A countertop oven's chamber needs a lid that ties its two side walls together and gives the back panel a fixing at the top.

Datum: chamber centre line, inside of the back panel, and the roof's underside; mm.

- Side walls: inner faces 274 apart, rising 10 above the datum.
- Back panel: one M3 screw, 32 right of centre and 5.5 up.
- Front frame: its rear face leans back 10° and stands 190.5 from the back at roof level. It is not joined to the roof.
- Outer cover: 12.4 above the datum. Its rear flange, 0.6 thick, hangs against the inside of the back panel to 1 below the datum, with a gap 14 wide centred on the screw.
- A heat shield hangs 3.4 below, so nothing may project down.
- Chamber air reaches 230 °C, and the oven heats and cools several times a day.
- 300,000 a year.

A flat sheet 274 mm wide would buckle and drum as it heats, so the roof is a shallow channel with two ribs across it. It is 0.6 mm aluminised DX51D from a progressive die.

Both sides turn up 10 mm against the walls, where they are spot-welded. Turned up, they leave the chamber clear. The ribs are 190 mm long and rise 2 mm, also upward, because the shield is only 3.4 mm below.

The front edge is cut to the frame's 10° lean and stops about 1 mm short of it, so the two never fight over position. At the back a 10 mm tab bends up between two reliefs and lies against the back panel. Its M3 thread is cut in a drawn collar, since 0.6 mm alone would hold little more than one turn.

The part in CadQuery (millimetres):

```python
"""Roof, in the oven's coordinates: x to the right, y to the back, z up. The brief's datum is at x = 163, y = 230, z = 195."""

import cadquery as cq

WIDTH = 390
DEPTH = 230
T, BEND = 0.6, 1  # body sheet and its inside bend radius
ROOF_TAB = 10
THREAD = 3
COLLAR = 0.8
MID_X, CHAMBER_W, ROOF_Z = 163, 274, 195
LEFT, RIGHT, WALL_Z = MID_X - CHAMBER_W / 2, MID_X + CHAMBER_W / 2, (33, 205)
ROOF_RIB, ROOF_RIB_Y = (190, 8, 3, 2), (85, 185)
PIVOT_Y = 6
PIVOT_Z = 35.5
LEAN = 10
SEAT = 4.7


def box(x0, x1, y0, y1, z0, z1):
    return cq.Workplane(origin=(x0, y0, z0)).box(x1 - x0, y1 - y0, z1 - z0, centered=False)


def emboss(length, width, corner, height):
    """A stamped emboss on z = 0, with walls at 45 degrees."""
    base = (
        cq.Sketch()
        .rect(length + 2 * height, width + 2 * height)
        .vertices()
        .fillet(corner + height)
    )
    return cq.Workplane().placeSketch(base).extrude(height, taper=45)


def with_rear_tab(sheet, x, width, low, high):
    """The sheet, whose underside is at low, with a tab bent up against the back panel between two reliefs."""
    start = DEPTH - 2 * T - BEND
    x0, x1 = x - width / 2, x + width / 2
    inside = box(x0, x1, start, DEPTH - T, low + T, high).edges(">Y and <Z").fillet(BEND)
    tab = box(x0, x1, start, DEPTH, low, high).edges(">Y and <Z").fillet(BEND + T).cut(inside)
    return sheet.cut(box(x0 - 1.5, x1 + 1.5, start, DEPTH, low - 1, low + 2)).union(tab)


# the sheet, bent up at both sides
inside = (
    box(LEFT + T, RIGHT - T, 30, DEPTH - 1, ROOF_Z + T, WALL_Z[1])
    .edges("|Y and <Z")
    .fillet(BEND)
)
roof = (
    box(LEFT, RIGHT, 30, DEPTH - 1, ROOF_Z, WALL_Z[1])
    .edges("|Y and <Z")
    .fillet(BEND + T)
    .cut(inside)
)

# the front edge follows the leaning front frame, 1 short of its rear face
door = (
    box(-200, 200, -20, SEAT + T + 1, 0, 200)
    .rotate((0, 0, 0), (1, 0, 0), -LEAN)
    .translate((MID_X, PIVOT_Y, PIVOT_Z))
)
roof = roof.cut(door)

for y in ROOF_RIB_Y:
    rib = emboss(*ROOF_RIB)
    roof = roof.union(rib.translate((MID_X, y, ROOF_Z + T)))
    roof = roof.cut(rib.translate((MID_X, y, ROOF_Z)))

roof = with_rear_tab(roof, WIDTH / 2, ROOF_TAB, ROOF_Z, WALL_Z[1])

# drawn and tapped collar on the far face of the tab
roof_screw = cq.Workplane("XZ", origin=(WIDTH / 2, DEPTH + T, ROOF_Z + 5.5))
collar = roof_screw.workplane(offset=2 * T).circle((THREAD + T) / 2).extrude(COLLAR)
hole = roof_screw.circle(THREAD / 2).extrude(2.5, both=True)
roof = roof.union(collar).cut(hole)

result = roof
```
